When a cart's axle box is fitted, a gap of 1.6 to 4.8 mm remains between its upright heel face and a machined pad on the frame. Fitters fill it with two to four loose leaves. Leaves of 0.8 and 1.2 exist; we need the third thickness, so that packs can be made up in steps of 0.2.

Measured down from the axle's centre, the pad runs from 45 to 140 and is 50 wide. The box's face is 52 wide, ends level with the pad below and reaches past it above. Two M20 bolts cross the gap at 70 and 115, through 25 mm holes in the pad. Leaves go in from the side before the bolts do, and must not creep out later. Starting pushes up to 7.5 kN through the pack. The place is dusty and sometimes damp. Make 240 a year.

With 0.8 and 1.2 alone, packs change in steps of 0.4. A 1 mm leaf fills the steps between: two leaves give 1.6 to 2.4, three give 2.4 to 3.6, and four reach 4.8.

The leaf is laser cut from S235 sheet, cleared of burrs that would hold the pack open, and blackened against rust. It is 95 x 52, to cover the whole pad, with corners rounded to 3 for the fitter's fingers.

The bolt holes are closed and only 20.5 wide. The leaf slides in while the bolts are out, and once they pass through it can't creep. The close fit also keeps all leaves of a pack flush. Pressure isn't a concern: behind the pad's larger holes 3770 mm² remain. Most of the load is the bolts' own clamp: fully tightened in class 8.8 they press with about 130 kN each, which gives 69 MPa, and the 7.5 kN adds 2 MPa. S235 yields at 235 MPa.

The part in CadQuery (millimetres):

```python
"""Heel shim."""

import cadquery as cq

BOX_W = 60
BOX_BOSS = 4
HEEL = 140
BOX_BOLT = 20
HEEL_BOLTS = (70, 115)
HEEL_SPAN = (45, HEEL)
SHIM_T = 1  # two to four shims of 1.2, 1 and 0.8 give 1.6 to 4.8 in steps of 0.2, so a pack comes within 0.1 of its gap
SHIM_HOLE = BOX_BOLT + 0.5  # close round the bolts, so that the leaves lie flush with each other


def make_shim(start, end, thickness, bolts):
    """Lies on one seating face of an axle box; x is measured from the axle, for this leaf downward. This leaf has only closed holes, and the bolts through them keep it from working out."""
    width = BOX_W - 2 * BOX_BOSS
    return (
        cq.Workplane("XY")
        .center((start + end) / 2, 0)
        .rect(end - start, width)
        .extrude(thickness)
        .edges("|Z")
        .fillet(3)
        .cut(
            cq.Workplane("XY")
            .pushPoints([(x, 0) for x in bolts])
            .circle(SHIM_HOLE / 2)
            .extrude(thickness)
        )
    )


thickness = SHIM_T

result = make_shim(*HEEL_SPAN, thickness, HEEL_BOLTS)
```
